A top jaw is clamped to its sliding carrier by two M10 screws, 20 mm apart, that pull on this nut. Take the point midway between the screws, level with the underside of the carrier's lips, as datum.

- The carrier's slot is 12 wide above the datum. Below it is an undercut 18.5 wide and 9.5 deep.
- At the innermost setting the 12 mm slot, which runs down to the undercut's floor, ends in a full round, 16.1 from the datum. The undercut ends at 14.75, with R7 corners. The other end is open.
- The top jaw has a 12 mm groove whose roof lies 12.2 above the datum. The nut must locate the jaw sideways in it.
- The screws are tightened to 73 N m, about 36 kN each, and their tips reach 7.3 below the datum.
- Jaws are changed often, in coolant. 1,200 nuts a year.

Two screws pull 73 kN through narrow shoulders. With a foot 17.5 wide in a 12 mm slot, each shoulder is 2.75 wide and about 28 long, so the pressure is 73,000 / 154, some 470 MPa. Mild steel would yield. The nut is 42CrMo4, milled from bar, tapped, and quenched and tempered to 34 HRC, which leaves it tough.

The tongue is ground to 11.95 and rises 11 above the shoulders, so one piece fits both the slot and the top jaw's groove. The foot is 7.5 deep, which gives the M10 threads about 18 mm of engagement.

The inner end is round about the inner screw, to go right into the slot's blind end. The foot tapers to that round with R5 corners. Its shoulders thus clear the undercut's corners and still reach past the inner screw, which would otherwise pull on an unsupported end.

CAD program (build123d, mm):

```python
"""T-nut. The origin lies between the screws, level with the shoulders, which bear under the lips of the T-slot."""

import math
from build123d import *

TONGUE_W = 12
JAW_SCREW_M = 10
JAW_SCREW_PITCH = 20
T_NUT_END, T_NUT_W, T_NUT_FOOT, T_NUT_H, T_NUT_CHAMFER, T_NUT_PLAY = 6.5, 17.5, 7.5, 18.5, 1, 0.05
T_NUT_TAPER, T_NUT_CORNER = 55, 5  # its inner end fits the T-slot's blind end, and its shoulders reach past the inner screw
OUTWARD = (Align.MIN, Align.CENTER)


def tongue_sketch(stock=0):
    """The T-nut's tongue from above; its inner end is round about the inner screw."""
    with BuildSketch(mode=Mode.PRIVATE) as tongue:
        with Locations((-JAW_SCREW_PITCH / 2, 0)):
            Circle((TONGUE_W - T_NUT_PLAY) / 2 + stock)
            Rectangle(JAW_SCREW_PITCH + T_NUT_END, TONGUE_W - T_NUT_PLAY + 2 * stock, align=OUTWARD)
    return tongue.sketch


def foot_sketch():
    """The T-nut's foot from above; it tapers to the tongue's round end."""
    r, taper = (TONGUE_W - T_NUT_PLAY) / 2, math.radians(T_NUT_TAPER)
    tip, end = -JAW_SCREW_PITCH / 2 - r / math.sin(taper), JAW_SCREW_PITCH / 2 + T_NUT_END
    full = tip + T_NUT_W / 2 / math.tan(taper)
    with BuildSketch(mode=Mode.PRIVATE) as foot:
        Polygon((tip, 0), (full, -T_NUT_W / 2), (end, -T_NUT_W / 2), (end, T_NUT_W / 2), (full, T_NUT_W / 2), align=None)
        fillet(foot.vertices().group_by(Axis.X)[1], T_NUT_CORNER)
        fillet(foot.vertices().sort_by(Axis.X)[0], r)
    return foot.sketch


foot, tongue = foot_sketch(), tongue_sketch()
with BuildPart() as nut:
    extrude(foot, amount=-T_NUT_FOOT)
    chamfer(nut.edges().group_by(Axis.Z)[0], T_NUT_CHAMFER)
    extrude(tongue, amount=T_NUT_H - T_NUT_FOOT)
    with GridLocations(JAW_SCREW_PITCH, 0, 2, 1):
        Hole(JAW_SCREW_M / 2)

result = nut.part
```
